A robot's wrist swings in a fork. A reducer carries one side; this part is the pivot on the other.

Datum: the wrist's side face, on the swing axis. The wrist has a 35 mm bore there and four M3 threads on a 42 mm circle. The fork holds a 50 × 65 × 7 ball bearing, which occupies 1 to 8 mm out from the face; the fork ends at 8 mm.

A motor plug, 13 mm at its thickest, must pass along the axis. A cable clip with one M3 screw sits on the outer face, 11 mm from the axis and midway between two of the wrist's threads.

The worst static load is 7 kg held 180 mm out with the axis upright: 12 N m over 60 mm between the pivots, or 200 N. Allow 500 N for acceleration. Fifty a year.

At 500 N a 50 mm pivot is hardly stressed, so the bearing and the plug set the sizes, and aluminium 6061-T6 will do. It is turned in two chuckings.

A 34.96 mm spigot, 3 mm deep, centres it in the wrist. The seat is 50.01 mm, a light press for the inner ring, so that the ring can't creep. A 54 mm collar starts 8 mm out and holds the ring from outside. Ring and journal are pressed together on the bench, which keeps that force off the balls.

The bore is 14 mm and passes the plug with 0.5 mm a side. Four 3.4 mm holes on the 42 mm circle lie between spigot and seat, with 2.3 mm of wall outside them. The clip's M3 thread is blind, 6 mm deep. Under the wrist's cover it needs no coating.

The part in CadQuery (millimetres):

```python
"""Journal. The wrist's second pivot; a motor's plug passes through it."""

import cadquery as cq

PITCH = {3: 0.5, 4: 0.7, 5: 0.8, 6: 1, 8: 1.25, 10: 1.5, 12: 1.75, 16: 2}  # ISO 261, coarse
CLEAR = {3: 3.4, 4: 4.5, 5: 5.5, 6: 6.6, 8: 9, 10: 11}  # ISO 273, medium


def turned(profile, at=(0, 0, 0)):
    """Revolves a profile of (diameter, z) about the z axis of one place."""
    points = [(d / 2, z) for d, z in profile]
    return cq.Workplane("XZ", origin=at).polyline(points).close().revolve(360, (0, 0, 0), (0, 1, 0))


def tapped(m, top, depth, at):
    """Blind threads from z = top down, with the tap drill's hole and point under them."""
    core, floor = round(m - PITCH[m], 1), top - depth - 3 * PITCH[m]
    return turned([(0, top), (m, top), (m, top - depth), (core, top - depth), (core, floor), (0, floor - 0.18 * core)], at)


FORK_OUT = 36.5
WRIST_Y = 28.5
SUPPORT = (50, 65, 7)
JOURNAL_PCD = 42
JOURNAL_BORE = 14
JOURNAL_FACE = FORK_OUT - WRIST_Y + 2
BAND_EYE = (6, 7.5)
COIL = (17, 30)
JOURNAL_CLIP = (0, BAND_EYE[0] - COIL[0], JOURNAL_FACE)

journal, lip = SUPPORT[0] + 0.01, FORK_OUT - WRIST_Y
result = (
    turned([(JOURNAL_BORE, -3), (34, -3), (34.96, -2.5), (34.96, 0), (journal - 1, 0), (journal, 0.5), (journal, lip), (54, lip), (54, JOURNAL_FACE),
            (JOURNAL_BORE + 1, JOURNAL_FACE), (JOURNAL_BORE, JOURNAL_FACE - 0.5)])
    .copyWorkplane(cq.Workplane("XY", origin=(0, 0, JOURNAL_FACE)))
    .polarArray(JOURNAL_PCD / 2, 45, 360, 4)
    .hole(CLEAR[3])
    .cut(tapped(3, 0, 6, JOURNAL_CLIP))
)
```
